Design the swinging carrier for the pawl of an ironing board's height lock. It also keeps the folded legs shut. Datum: axis of a 7.94 mm shaft on which it swings freely; "out" is horizontal toward the pawl.

- It straddles a channel 7.4 mm wide that reaches 18 mm out. A bar 2.28 mm thick runs out of the channel, its top edge 6.5 mm down.
- Pawl: a 3 mm pin across the bar, 38 mm out, 10.75 mm down.
- The bar pulls the pin toward the shaft with 500 N.
- With the pin blocked, 230 N lifts it 8 mm to one side of the bar.
- It swings up 11°. A sheet edge 7.5 mm above the axis reaches 34 mm out.
- Folded, a 12.7 mm tube parallel to the shaft lies 14.9 mm out and 28.4 mm down. Closing legs must catch by themselves and hold 30 N; the upward swing frees them.
- A 1.2 mm spring wire hooks in 25 mm out, 3.6 mm down.
- Overall width: 13 mm.
- 100,000 a year.

Two cheeks put the pin in double support, so the piece is a U of 1.9 mm S355, made in a progressive die and zinc plated. The 8.4 mm gap clears the channel by 0.5 mm a side. At 500 N each pin hole bears 250 / (1.9 x 3) = 44 MPa.

The harder case is the off-centre lift, which twists the U. The web that ties the cheeks lies beyond the pin and 1.2 mm above the bar. It is 8 mm deep with 3.5 mm neck radii. I estimate 300 MPa there against 355, to be tested.

Each cheek runs down to a hook. Its seat is square to the line from shaft to tube, so the tube's pull passes through the shaft and cannot swing it open. It reaches 1.9 mm past the tube's centre, with 0.7 mm of slack. The sloping underside lets the closing tube push the hook aside.

Between 24 and 36 mm out, the back is cut down to 0.2 mm above the axis, to swing under the sheet edge.

The model, in OpenSCAD:

```openscad
/*
Latch. A U that swings loose on the crank, which is the shaft at the origin; out is -x. It carries the pawl pin, and its cheeks hook under the crossing sleeve, the legs' 12.7 mm tube, when the legs are folded.
*/

$fn = 96;

OUTER_LENGTH = 1146;
CROSSING = 0.352;
HINGE_X = 57;
PLAY = 0.3;
CROSS_D = 12.7;
CRANK_X = 475;
CRANK_Z = 14.5;
CRANK_HOLE = 8.4;
PIN_D = 3;
BAR_BOTTOM = -6;
GUIDE_T = 1.21;
LATCH_T = 1.9;
LATCH_GAP = 8.4;
LATCH_R = 2.9;
LATCH_REACH = 51;
LATCH_TOP = 2.7;
LATCH_WEB = -5.3;
LATCH_BACK = 0.2;  // its back steps down to clear the sheet edge above
LATCH_NECK_R = 3.5;
// about the crank
PAWL_X = -38;
PAWL_Z = -10.75;
HOOK_SLACK = 0.7;
HOOK_OVER = 1.9;
GUIDE_FLOOR = BAR_BOTTOM - PLAY;
PAWL_SPRING_WIRE = 1.2;
PAWL_SPRING_R = 5.4;
PAWL_SPRING_ARM = 25;
PAWL_SPRING_LEAN = 4;
eps = 0.01;

// A point about the crank, turned the way the pawl is lifted.
function swung(x, z, degrees) =
    [x * cos(degrees) + z * sin(degrees), z * cos(degrees) - x * sin(degrees)];

function leg_angle(length, drop) = asin(drop / (length * CROSSING));

function cross_x(drop) =
    HINGE_X + OUTER_LENGTH * CROSSING * cos(leg_angle(OUTER_LENGTH, drop));

FOLDED_DROP = CROSS_D / 2 + GUIDE_T - GUIDE_FLOOR;  // the crossing sleeve lies against the channel's floor

function unit(v) = v / norm(v);

// The points of the arc that rounds corner p between its neighbours.
function rounded(before, p, after, r) =
    let (
        a = unit(before - p),
        b = unit(after - p),
        half = acos(a * b) / 2,
        centre = p + unit(a + b) * r / sin(half),
        start = p + a * r / tan(half) - centre,
        from = atan2(start.y, start.x),
        sweep = (180 - 2 * half) * sign(cross(-a, b)),
        steps = max(2, ceil($fn * abs(sweep) / 360))
    )
    [for (i = [0 : steps])
        centre + r * [cos(from + sweep * i / steps), sin(from + sweep * i / steps)]];

// A face through corners [x, y] or [x, y, radius].
module outline(corners) {
    n = len(corners);
    points = [for (corner = corners) [corner[0], corner[1]]];
    polygon([
        for (i = [0 : n - 1])
            each len(corners[i]) == 3
                ? rounded(points[(i + n - 1) % n], points[i], points[(i + 1) % n], corners[i][2])
                : [points[i]]
    ]);
}

// A point of the hook's seat. The seat lies square to the line from the crank to the folded sleeve, so the legs' weight cannot turn it.
function hook(along, beyond = 0) =
    let (
        x = CRANK_X - cross_x(FOLDED_DROP),
        z = CRANK_Z + FOLDED_DROP
    )
    swung(along, -norm([x, z]) - CROSS_D / 2 - HOOK_SLACK - beyond, atan2(x, z));

LATCH_CHEEK = [
    [-40.5, LATCH_TOP, 3],
    [-36, LATCH_BACK, 3],
    [-24, LATCH_BACK, 3],
    [-8, 7, 5],
    [7, 7, 6.5],
    [7, -6, 6],
    [-24, -20, 3],
    [each hook(-6.5), 1.2],
    [each hook(HOOK_OVER), 0.5],
    [each hook(HOOK_OVER, 2), 1.2],
    [-26, -47.5, 2],
    [-32, -44, 3],
    [-42.7, -14, 3],
    [-42.7, LATCH_WEB, LATCH_NECK_R]
];
SPRING_HOLE = swung(-PAWL_SPRING_ARM, (LATCH_T - PAWL_SPRING_WIRE) / 2 - PAWL_SPRING_R, PAWL_SPRING_LEAN);  // the hook bears on its lower side
LATCH_HOLES = [
    [0, 0, CRANK_HOLE],
    [PAWL_X, PAWL_Z, PIN_D],
    [each SPRING_HOLE, LATCH_T]
];

// A strip along x, rounded at its outer end.
module strip(outer, inner, width, r) {
    outline([
        [inner, -width / 2],
        [inner, width / 2],
        [outer, width / 2, r],
        [outer, -width / 2, r]
    ]);
}

module channel() {
    linear_extrude(100, center = true)
        difference() {
            strip(-LATCH_REACH, 10, LATCH_GAP + 2 * LATCH_T, LATCH_R + LATCH_T);
            strip(LATCH_T - LATCH_REACH, 10 + eps, LATCH_GAP, LATCH_R);
        }
}

module profile() {
    difference() {
        outline([
            [-LATCH_REACH - 1, LATCH_TOP],
            each LATCH_CHEEK,
            [-LATCH_REACH - 1, LATCH_WEB]
        ]);
        for (hole = LATCH_HOLES)
            translate([hole[0], hole[1]])
                circle(d = hole[2]);
    }
}

intersection() {
    channel();
    rotate([90, 0, 0])
        linear_extrude(2 * LATCH_GAP, center = true)
            profile();
}
```
